Fitters want to secure a breaker in OFF with a wire seal. A slider in the handle's lever should do it when pulled out 2.9 mm. Sizes: a outward from the axle, z from the lever's middle.

- The lever's slot is 2.3 mm high, 13.5 wide and open at both sides, with its floor at a 4.27. The upper prong springs 0.4 into the slot, out to a 11.75, while the bar is fitted.
- Pushed in, it turns freely within radius 6.65. Pulled out, it must enter 3.2 mm wide notches in the case's cheeks, at radii 6.65 to 8.5 and z 6.95 to 9.3 on both sides.
- The bar round the lever begins at a 9.2 and stops the slider. Its opening is 13.6 × 2.2, with 6.4 mm free above for a grip. Its sloping front crosses the slot's middle at a 15.
- It clicks into a 0.8 deep notch in the lower prong, at a 8.15, z 3.4 and beyond. That prong ends at a 10.45, and the pulled-out slider clicks behind its end.
- Locked, it resists 30 N at a 14.
- 200,000 a year.

Acetal slides well on the handle and makes a lasting spring, so lock and detent can be one moulding.

The plate is 2 mm thick. At its inner end two wings span 17.6 mm. Pulled out, they reach from a 7.2 and bite 1.3 mm into the cheeks. A push of 30 N at 14 mm puts about 27 N on each wing (30 × 14 / 7.85 / 2). Over 1.1 mm of lever, the 2 × 2 section sees about 22 MPa, which acetal bears.

The detent is a leaf cut free in the plate, 10.4 long, 3.2 wide and 1.2 thick, with a 0.85 mm tooth at its end. The tooth lifts it 0.75 mm, and it still clears the upper prong by 0.25.

Outside the leaf the stem is only 1.5 thick as far as a 12.15, which leaves 0.7 mm for the prong to spring into.

A tab gives the fingernail hold. The eye is 4 × 3.5 mm, but only part of it clears the bar, so it must be tried with real seals.

The model, in OpenSCAD:

```openscad
// Lock slider. Pulled out at OFF, its wings enter the notches of both cheeks, and part of its eye stands clear of the bar for a seal.

$fn = 96;
eps = 0.01;

LEVER = 45;
PRONG_A = 11.75;
BAR_FACE = 10.6;
LOCK_B = 1.0;
LOCK_HALF = 6.7;
TAB_A = 13.7;
TAB_HALF = 3.1;
// the slider's foot with its wings, and its eye for a seal or cable tie
LOCK_A = 4.3;
WING_A = 6.3;
WING_HALF = 8.8;
EYE_HALF = 2;
// its detent leaf
LEAF_A = 8.6;
LEAF_W = 3.2;
LEAF_T = 1.2;
LEAF_ROOT = -5.4;
LEAF_TIP = 5;
SLIT = 0.7;
// the leaf's tooth rests in a notch of the handle's prong, or on the prong's end
CLICK_A = 8.15;
CLICK = 0.85;
CLICK_W = 1.2;

function polar(r, angle, centre = [0, 0]) = centre + r * [cos(angle), sin(angle)];

function heading(a, b) = atan2(b.y - a.y, b.x - a.x);

function turn_at(a, b, c) = (heading(b, c) - heading(a, b) + 540) % 360 - 180;

// The points of the arc of radius r that rounds corner b between a and c.
function arc(a, b, c, r) =
    let (turn = turn_at(a, b, c),
         side = sign(turn),
         start = heading(a, b) - 90 * side,
         centre = polar(r / cos(turn / 2), start + turn / 2 + 180, [b.x, b.y]),
         steps = ceil($fn / 4))
    [for (i = [0 : steps]) polar(r, start + turn * i / steps, centre)];

// A face through corners [x, y] or [x, y, radius].
module outline(corners) {
    n = len(corners);
    polygon([
        for (i = [0 : n - 1])
            let (b = corners[i])
            each len(b) > 2
                ? arc(corners[(i + n - 1) % n], b, corners[(i + 1) % n], b[2])
                : [b]
    ]);
}

module rect(x0, y0, x1, y1) {
    translate([x0, y0]) square([x1 - x0, y1 - y0]);
}

module slab(z0, z1) {
    translate([0, 0, z0]) linear_extrude(height = z1 - z0) children();
}

// From forward and up of the axle, switched ON, to a and b.
function on_face(forward, up) = polar(norm([forward, up]), atan2(up, forward) - LEVER);

// The tooth of the slider's leaf, with flanks of 60 degrees.
module click() {
    crest = 0.1;
    foot = 0.1 + CLICK / tan(60);
    outline([
        [CLICK_A - foot, -LOCK_B],
        [CLICK_A - crest, -LOCK_B - CLICK],
        [CLICK_A + crest, -LOCK_B - CLICK],
        [CLICK_A + foot, -LOCK_B],
        [CLICK_A + foot, -LOCK_B + eps],
        [CLICK_A - foot, -LOCK_B + eps]
    ]);
}

lip = on_face(BAR_FACE + 0.2, BAR_FACE + 0.2 - LOCK_B * sqrt(2));
low = LEAF_A - LEAF_W / 2;
top = LEAF_A + LEAF_W / 2;

// thin, where the prong springs
module stem() {
    outline([
        [WING_A - eps, -LOCK_B],
        lip,
        [16, 0.5],
        [16, LOCK_B],
        [PRONG_A + 0.4, LOCK_B],
        [PRONG_A + 0.4, 0.5],
        [WING_A - eps, 0.5]
    ]);
}

module slider() {
    difference() {
        union() {
            slab(-LOCK_HALF, LOCK_HALF) stem();
            slab(-WING_HALF, WING_HALF) rect(LOCK_A, -LOCK_B, WING_A, LOCK_B);
            slab(-TAB_HALF, TAB_HALF)
                outline([[TAB_A, 0.5], [16, 0.5], [16.7, 2.2, 1.5], [15.5, 3.5, 1], [TAB_A, 3.55]]);
        }
        slab(LEAF_ROOT, LEAF_TIP + 0.6) rect(low - SLIT, -2, top + SLIT, 2);
        slab(-EYE_HALF, EYE_HALF) rect(top, -2, TAB_A, 2);
    }
    slab(LEAF_ROOT - eps, LEAF_TIP) rect(low, -LOCK_B, top, LEAF_T - LOCK_B);
    slab(LEAF_TIP - CLICK_W, LEAF_TIP) click();
}

slider();
```
